A palletizing machine needs a stop that places a pallet 85 mm off its steel skirt, and that disappears when the place isn't used.

- Pivot: a shoulder screw, 10 mm across and 10 mm long, level and parallel to the skirt, 15 mm behind the skirt's outer face and 45 mm above the floor.
- Skirt: 4.76 mm thick, its lower edge 20 mm above the floor, with an upright slot 10.9 mm wide, from 30 to 149 mm above the floor.
- Pallet: it must be met on its corner block, which reaches from 22 to 100 mm above the floor.
- In use it lies level on the slot's lower end. Put away, it must not stand out from the skirt, and must stay there without a catch.
- It is worked by foot.
- Load: a 500 N push from a pallet, along the stop.
- 240 a year, in a dusty hall.

A flat blade does all of this, so I laser cut it from 9.53 mm S235 plate and powder coat it. In the slot that leaves 0.7 mm on each side.

The blade is 40 mm wide and reaches 100 mm from the pivot: 15 mm to the skirt's face and 85 mm beyond. Folded out, it lies from 30 to 70 mm above the floor, well within the pallet's block. Folded up, its front edge is flush with the skirt.

No spring is needed. Most of the blade lies behind the pivot, so its weight tips it inward until a tail, 35 mm below the pivot, rests on the skirt's back. The tail's last 10 mm hang below the skirt's edge, and a toe pushed against them tips the blade out.

The 500 N push goes straight into the screw: 500 / (10 x 9.53) = 5 N/mm² in the 10.2 mm hole. Corners are rounded to 2 mm. The hole is plugged while the blade is coated: 0.06 to 0.1 mm of powder on its wall would take 0.12 to 0.2 mm of the 0.2 mm play on the screw, and the blade could stick instead of tipping by its own weight.

The model, in build123d:

```python
"""Pallet stop. Drawn folded away, about its pivot. Its weight keeps its tail on the skirt's back; a toe on the tail tips it out"""

from build123d import *

BELOW = (Align.CENTER, Align.CENTER, Align.MAX)
RIGHT = (1, 0, 0)
FRONT = (0, -1, 0)
BACK = (0, 1, 0)
PLATE = 4.76
HEAVY = 9.53
PALLET_GAP = 85
BLADE_W = 40
BLADE_EDGE = 15
BLADE_TAIL = 35
BLADE_SCREW = (10, 10, 8, 13)
BLADE_L = BLADE_EDGE + PALLET_GAP


def outline(plane, *corners, radius=0):
    with BuildSketch(plane) as sketch:
        with BuildLine():
            Polyline(*corners, close=True)
        make_face()
        if radius:
            fillet(sketch.vertices(), radius)
    return sketch.sketch


def across_y(y):
    """The plane at y on which a sketch has x and z."""
    return Plane.XZ.offset(-y)


def facing(point, way, x=None):
    """A place at a point whose Z looks that way."""
    return Plane(point, x_dir=x, z_dir=way).location


def drill(places, d, depth, start=0.25):
    """Holes that enter at these places, against their Z."""
    with Locations(*[place * Pos(0, 0, start) for place in places]):
        Cylinder(d / 2, depth + start, align=BELOW, mode=Mode.SUBTRACT)


def on_front(y, points):
    return [facing((x, y, z), FRONT, RIGHT) for x, z in points]


length = BLADE_L

front, back, tail = BLADE_EDGE, BLADE_EDGE - BLADE_W, BLADE_EDGE - PLATE
with BuildPart() as stop:
    corners = [(front, length), (back, length), (back, 0), (tail - 12, -BLADE_TAIL), (tail, -BLADE_TAIL), (tail, -8 - PLATE), (front, -8)]
    extrude(outline(across_y(-HEAVY / 2), *corners, radius=2), HEAVY, dir=BACK)
    drill(on_front(-HEAVY / 2, [(0, 0)]), BLADE_SCREW[0] + 0.2, HEAVY)

result = stop.part
```
